This gear passes the motor's torque to the hollow input of the reducer that turns a heavy arm. Datum is the input's top face. From it rises a spigot 111.95 mm in diameter and 12 mm tall, and it has six M8 threads on a 132 mm circle. A fixed cable tube, 96 mm outside, runs up through the middle.

The motor's pinion has 24 straight teeth, module 3, 20° pressure angle. Its axis is 171 mm from ours and its teeth span 1 to 31 mm above the datum. The gear room is 296 mm in diameter and its roof is 28 mm above the datum; nothing may stand higher.

Torque peaks at 270 N m in both directions, at up to 750 rpm, in fluid grease. It should run quietly. Yearly need: 60.

Centre distance and pinion settle the teeth: 2 × 171/3 − 24 = 90, on a 270 mm pitch circle. The peak tooth force is 270/0.135 = 2.0 kN, which is light for module 3 over a 24 mm mesh. Speed matters more: 750 rpm is 10.6 m/s at the teeth. So I take 16MnCr5, hob it with grinding stock, case-harden it and have the flanks ground.

The gear is 25 mm wide, which leaves 3 mm under the roof. Its tips measure 276 mm, 10 mm clear of the wall all round.

The web is 15 mm thick and bored 112 mm to centre on the spigot. Above it the gear is hollowed to 230 mm. The M8 heads, 8 mm high, then sit at 23 mm, below the gear's own top face. About 16 mm of rim remains under the tooth roots.

CAD program (build123d, mm):

```python
"""Centre gear."""

import math
from collections import namedtuple
from build123d import *

FRONT, LEFT, UP = Vector(1, 0, 0), Vector(0, 1, 0), Vector(0, 0, 1)
DOWN = -UP
CUT = Mode.SUBTRACT
Holes = namedtuple("Holes", "kind d depth way points through", defaults=(False,))
Gear = namedtuple("Gear", "module teeth start end helix", defaults=(0,))


def ring(radius, count, level=0, axis="z", first=0, centre=(0, 0)):
    """Points on a bolt circle about an axis."""
    turns = [math.radians(first + 360 * k / count) for k in range(count)]
    flat = [(centre[0] + radius * math.cos(a), centre[1] + radius * math.sin(a)) for a in turns]
    return [{"x": (level, u, v), "y": (u, level, v), "z": (u, v, level)}[axis] for u, v in flat]


def level(points, z):
    return [(x, y, z) for x, y, *_ in points]


def stepped(start, outside, inside=((0, None),), edge=0.6):
    """Half section (radius, z) of a round piece from its (diameter, up to z) steps, with every outer corner chamfered."""
    def side(steps):
        ends = [start] + [outside[-1][1] if z is None else z for _, z in steps]
        return [(d / 2, z) for k, (d, _) in enumerate(steps) for z in ends[k:k + 2]]
    corners, section = side(outside) + side(inside)[::-1], []
    for a, b, c in zip(corners[-1:] + corners, corners, corners[1:] + corners[:1]):
        outer = (b[0] - a[0]) * (c[1] - b[1]) - (b[1] - a[1]) * (c[0] - b[0]) > 0
        if outer and b[0] > 0 and min(math.dist(a, b), math.dist(b, c)) > 1.5 * edge > 0:
            section += [tuple(q + (p - q) * edge / math.dist(n, b) for p, q in zip(n, b)) for n in (a, c)]
        else:
            section.append(b)
    return section


PITCH = {3: 0.5, 4: 0.7, 5: 0.8, 6: 1, 8: 1.25, 10: 1.5, 12: 1.75, 16: 2, 20: 2.5, 24: 3}
CLEAR = {3: 3.4, 4: 4.5, 5: 5.5, 6: 6.6, 8: 9, 10: 11, 12: 13.5, 16: 17.5, 20: 22}  # ISO 273
GEAR_EDGE = 0.3
CENTRE_GEAR = Gear(3, 90, 0, 25)
CENTRE_BORE = 112
CENTRE_WEB = 15
CENTRE_SCREWS = ring(66, 6)
CENTRE_GEAR_BLANK = stepped(0, [(276, CENTRE_GEAR.end)], [(CENTRE_BORE, CENTRE_WEB), (230, None)], GEAR_EDGE)
CENTRE_GEAR_HOLES = [Holes("drill", CLEAR[8], CENTRE_WEB, DOWN, level(CENTRE_SCREWS, CENTRE_WEB), True)]


def aim(at=(0, 0, 0), way=UP, across=None):
    """A place whose z points the given way."""
    return Plane(at, across or (LEFT if abs(way.X) > 0.9 else FRONT), way).location


def square_to(axis, at):
    """The sketch plane square to an axis: (y, z) on x, (x, z) on y, (x, y) on z."""
    return {"x": Plane.YZ.offset(at), "y": Plane.XZ.offset(-at), "z": Plane.XY.offset(at)}[axis]


def outline(corners):
    """A face from its corners (u, v) or (u, v, radius)."""
    points, arcs = [Vector(*p[:2]) for p in corners], []
    for a, b, c, corner in zip(points[-1:] + points, points, points[1:] + points[:1], corners):
        r = corner[2] if len(corner) > 2 else 0
        back, on = (a - b).normalized(), (c - b).normalized()
        half = math.radians(back.get_angle(on)) / 2
        arcs.append([b + back * (r / math.tan(half)), b + (back + on).normalized() * (r / math.sin(half) - r), b + on * (r / math.tan(half))] if r else [b])
    edges = []
    for arc, following in zip(arcs, arcs[1:] + arcs[:1]):
        edges += [Edge.make_three_point_arc(*arc)] if len(arc) > 1 else []
        edges += [Edge.make_line(arc[-1], following[0])] if (arc[-1] - following[0]).length > 1e-6 else []
    return Face(Wire(edges))


def disc(d, at=(0, 0)):
    return Face(Wire.make_circle(d / 2, Plane((*at, 0))))


def pad(sketch, axis, start, end, mode=Mode.ADD, taper=0):
    """Extrudes a face, or a list of corners, along an axis."""
    face = square_to(axis, start) * (sketch if isinstance(sketch, Face) else outline(sketch))
    way = {"x": FRONT, "y": LEFT, "z": UP}[axis] * math.copysign(1, end - start)
    extrude(face if face.normal_at().dot(way) > 0 else -face, abs(end - start), taper=taper, mode=mode)


def turn(section, place=Location(), mode=Mode.ADD):
    """Revolves a half section (radius, z) about the z of a place."""
    revolve(place * (Plane.XZ * outline(section)), Axis.Z.located(place), mode=mode)


def drilled_depth(holes):
    """Depth of the full drill diameter: a blind thread has chip room under it."""
    return holes.depth + (0 if holes.through or holes.kind != "tap" else 3 * PITCH[holes.d])


def drill_size(holes):
    return {"tap": round(holes.d - PITCH.get(holes.d, 0) + 0.01, 1), "ream": holes.d - 0.3}.get(holes.kind, holes.d)


def drill(table):
    """Cuts a table of holes."""
    tools = []
    for holes in table:
        r, core, bottom = holes.d / 2, drill_size(holes) / 2, drilled_depth(holes)
        section = [(0, 0), (r, 0), (r, holes.depth)]
        if holes.through or holes.kind == "seat":
            section += [(0, holes.depth)]
        else:
            section += [(core, holes.depth)] * (core < r) + [(core, bottom)] * (bottom > holes.depth) + [(0, bottom + core / math.tan(math.radians(59)))]
        tool = Solid.revolve(Plane.XZ * outline(section), 360, Axis.Z)
        tools += [aim(p, holes.way) * tool for p in holes.points]
    add(tools, mode=CUT)


def polar(r, a):
    return Vector(r * math.cos(a), r * math.sin(a))


def half_tooth(r, pitch_r, thickness, pressure):
    """Half the angle that an involute tooth spans at radius r."""
    at = math.acos(min(1, pitch_r * math.cos(pressure) / r))
    return thickness / (2 * pitch_r) + math.tan(pressure) - pressure - math.tan(at) + at


def backlash(gear):
    """How much the teeth are thinned: a ground spur gear, like this one, shares the play of the mesh with its mate; a helical gear would give all of it."""
    return (0.06 if gear.helix else 0.04) * gear.module


def toothed(blank, gear):
    """A gear's hub and web, and its rim of involute teeth; a tooth lies on +x at the gear's start."""
    slant = math.radians(gear.helix)
    pitch_r, pressure = gear.module * gear.teeth / (2 * math.cos(slant)), math.atan(math.tan(math.radians(20)) / math.cos(slant))
    root, tip, step = pitch_r - 1.25 * gear.module, pitch_r + gear.module, 2 * math.pi / gear.teeth
    foot = max(pitch_r * math.cos(pressure), root + 0.42 * gear.module)
    flank = [(r, half_tooth(r, pitch_r, pitch_r * step / 2 - backlash(gear), pressure)) for r in (foot + (tip - foot) * (k / 5) ** 1.5 for k in range(6))]
    rising, falling, half = [polar(r, -a) for r, a in flank], [polar(r, a) for r, a in flank[::-1]], flank[0][1]
    round_root = [(foot, half), (root + 0.13 * gear.module, half + (0.13 + 0.4 / gear.teeth) * gear.module / root), (root, half + 0.45 * gear.module / root)]
    down, up = [polar(r, a) for r, a in round_root], [polar(r, step - a) for r, a in round_root[::-1]]
    tooth = [Edge.make_spline(rising), Edge.make_three_point_arc(rising[-1], (tip, 0), falling[0]), Edge.make_spline(falling),
             Edge.make_three_point_arc(*down), Edge.make_line(down[-1], up[0]), Edge.make_three_point_arc(*up)]
    teeth = Pos(0, 0, gear.start) * Face(Wire([Rot(0, 0, 360 * k / gear.teeth) * edge for k in range(gear.teeth) for edge in tooth]))
    width, twist = gear.end - gear.start, math.degrees(math.tan(slant) / pitch_r)
    if twist:
        add(Solid.extrude_linear_with_rotation(teeth, (0, 0, gear.start), UP * width, twist * width))
    else:
        extrude(teeth, width, UP)
    pad(disc(2 * root - 6), "z", gear.start, gear.end, CUT)
    turn([(min(r, root - 2), z) for r, z in blank])


with BuildPart() as wheel:
    toothed(CENTRE_GEAR_BLANK, CENTRE_GEAR)
    drill(CENTRE_GEAR_HOLES)

result = wheel.part
```
